One end of the catapult's winding rope has to be made fast to the winch's side plate. Design the fixed point for it.

The rope is 8 mm thick, ends in an eye, and pulls with up to 595 N parallel to the plate, up the rail. The plate is 4 mm aluminium. An M6 bolt, square to the plate, passes through it and through your part, with its 6 mm high head on the outside. The winch's crank sweeps past 32 mm out from the plate's face, so part and bolt head together must stay well inside that.

The eye mustn't slip off when the rope hangs slack, and crews should find the point at a glance in snow. Forty a year, for use down to -20 °C.

A spool takes a plain eye, with no knot to carry the pull. This one is turned from 6061-T6 bar, 24 mm in diameter and 16 mm long, with a 6.2 mm bore for the bolt. With the bolt's head it stands 22 mm out, 10 mm clear of the crank.

The neck is 12 mm in diameter and 9 mm wide, which suits 8 mm rope. A 3.5 mm flange on each side guides the eye, but can't keep a slack one on by itself: an eye wide enough to go on over 24 mm comes off the same way. Once it is on, the eye must therefore be seized with whipping twine close up to the neck, too tight to pass the flange.

The rope pulls 8 mm from the plate, a moment of 595 N × 8 mm = 4.8 N m. Clamped on its 24 mm base, the spool needs only 4.8 N m / 12 mm = 400 N of bolt tension not to rock. At the foot of the neck the bending stress is about 17 MPa. Red anodising makes it easy to see.

CAD program (OpenSCAD, mm):

```openscad
// Rope anchor.

$fn = 96;

BOLT_HOLE = 6.2;
ANCHOR_D = 24;
ANCHOR_NECK = 12;
ANCHOR_LENGTH = 16;
ANCHOR_FLANGE = 3.5;

// A ring about the upright, from z0 to z1: the spool's body, and the groove round its neck.
module make_ring(bore, outside, z0, z1) {
    translate([0, 0, z0])
        linear_extrude(z1 - z0)
            difference() {
                circle(d = outside);
                circle(d = bore);
            }
}

difference() {
    make_ring(BOLT_HOLE, ANCHOR_D, 0, ANCHOR_LENGTH);
    make_ring(ANCHOR_NECK, ANCHOR_D + 2, ANCHOR_FLANGE, ANCHOR_LENGTH - ANCHOR_FLANGE);
}
```
